On our hand-cranked coil winder, a thumb lever outside the counter's case turns an 8 mm shaft to zero the figures. Something must fill the space between case and lever, so that a push on the lever toward the case cannot shift the shaft endways. Fingers on the shaft inside have only 0.65 mm on each side before they rub the figure drums.

Taking the case's outer face as zero, the lever's inner face is at 12 mm. Keep 0.15 mm of end float in that space. The shaft passes through an 8.1 mm hole in the case, which is 1.5 mm sheet, and swings 33° each time. A thumb may press the lever inward with up to 60 N. The frame's front face is 13.5 mm behind the shaft axis.

The part is in plain view and gets touched, indoors, in damp air too. We build 5,000 winders a year, with one in each.

A plain ring does this job: it stops the lever 0.15 mm after it starts to move inward, well before the fingers use up their 0.65 mm. Its length is therefore 12 - 0.15 = 11.85 mm.

I turn it from free-cutting steel bar, which needs no tooling of its own at 5,000 a year. The bore is 8.1 mm, so the ring slides over the 8 mm shaft by hand and need not turn with it.

The outside is 14.5 mm, which stays 6 mm clear of the frame. With 0.5 mm chamfers inside and out, each end keeps a flat face from 9.1 to 13.5 mm across. That face lies wholly on the sheet around the 8.1 mm hole. It has 78 mm², so a 60 N push gives 60 / 78 = 0.8 MPa, and the case is not marked.

Nickel plating protects it against damp air and fingers.

The model, in OpenSCAD:

```openscad
// Reset sleeve. z = 0 is its end next to the case, 0.15 mm off the sheet.
// CASE and LEVER_X are measured from the middle of the winder.

$fn = 96;

EDGE = 0.5;
FLOAT = 0.3;  // the shaft's whole end float: half at this sleeve, half inside the case
CASE = 40;
RESET_HOLE = 8.1;
SLEEVE_D = 14.5;
SLEEVE_X = CASE + FLOAT / 2;
LEVER_X = 52;

// An outline of (radius, z) revolved about z.
module turned(corners) {
    rotate_extrude() polygon(corners);
}

// A turned piece with a chamfered bore.
module bored(bore, outside) {
    b = bore / 2;
    start = outside[0][1];
    end = outside[len(outside) - 1][1];
    turned(concat(
        [[b, start + EDGE], [b + EDGE, start]],
        outside,
        [[b + EDGE, end], [b, end - EDGE]]
    ));
}

d = SLEEVE_D;
length = LEVER_X - SLEEVE_X;

bored(RESET_HOLE, [
    [d / 2 - EDGE, 0],
    [d / 2, EDGE],
    [d / 2, length - EDGE],
    [d / 2 - EDGE, length]
]);
```
